- Removable weight that sets the fore-and-aft trim of a 19.4 kg underwater vehicle, whose centre of mass lies 19 mm under its centre of buoyancy.
- Hangs flat on the keel's port face on either of two 5 mm studs, 160 apart along the vehicle. Moving it from one to the other should tip the vehicle by 1.5 to 2°.
- Studs stand 21.6 proud. A wing nut 6.5 thick, with a 10 mm foot, holds it; a second weight must fit on the same stud.
- Room round the aft stud: 19 mm forward to a post, 34.5 down to a bracket. The keel's edge is 16 aft at the bracket's top, and further away above it.
- Changed with wet fingers. Two a year.

Tipping by 1.7° takes 19.4 × 19 × 0.03 = 11 kg mm, and over 160 mm that is 70 g in water. In stainless steel this means 10 cm³, or 80 g in air. Lead would be smaller, but it dents and has to be cast or handled with care; steel plate is simply cut by laser.

Two weights and the nut must fit in 21.6. At 6.35 thick they take 12.7 + 6.5 = 19.2. The area then comes to 28 x 59, upright, which stays 5 clear of the post and of the bracket and inside the keel's edge.

The hole is 6.6 on a 5 mm stud, so the weight drops on easily, and the nut's foot still covers it. Corners are rounded to 2 for the fingers, and one is cut off by 9.

CAD program (CadQuery, mm):

```python
"""Keel weight."""

import cadquery as cq

CLEAR = {3: 3.4, 4: 4.5, 5: 5.5, 6: 6.6}  # ISO 273 clearance holes
BALLAST_W = 28
BALLAST_H = 59
BALLAST_T = 6.35
BALLAST_CORNER = 9

w, h = BALLAST_W / 2, BALLAST_H / 2
weight = (
    cq.Workplane("XY")
    .polyline([(-w, -h), (w, -h), (w, h), (BALLAST_CORNER - w, h), (-w, h - BALLAST_CORNER)])
    .close()
    .extrude(BALLAST_T)
    .edges("|Z")
    .fillet(2)
    .faces(">Z")
    .workplane(origin=(0, 0, 0))
    .hole(CLEAR[6])
)

result = weight
```
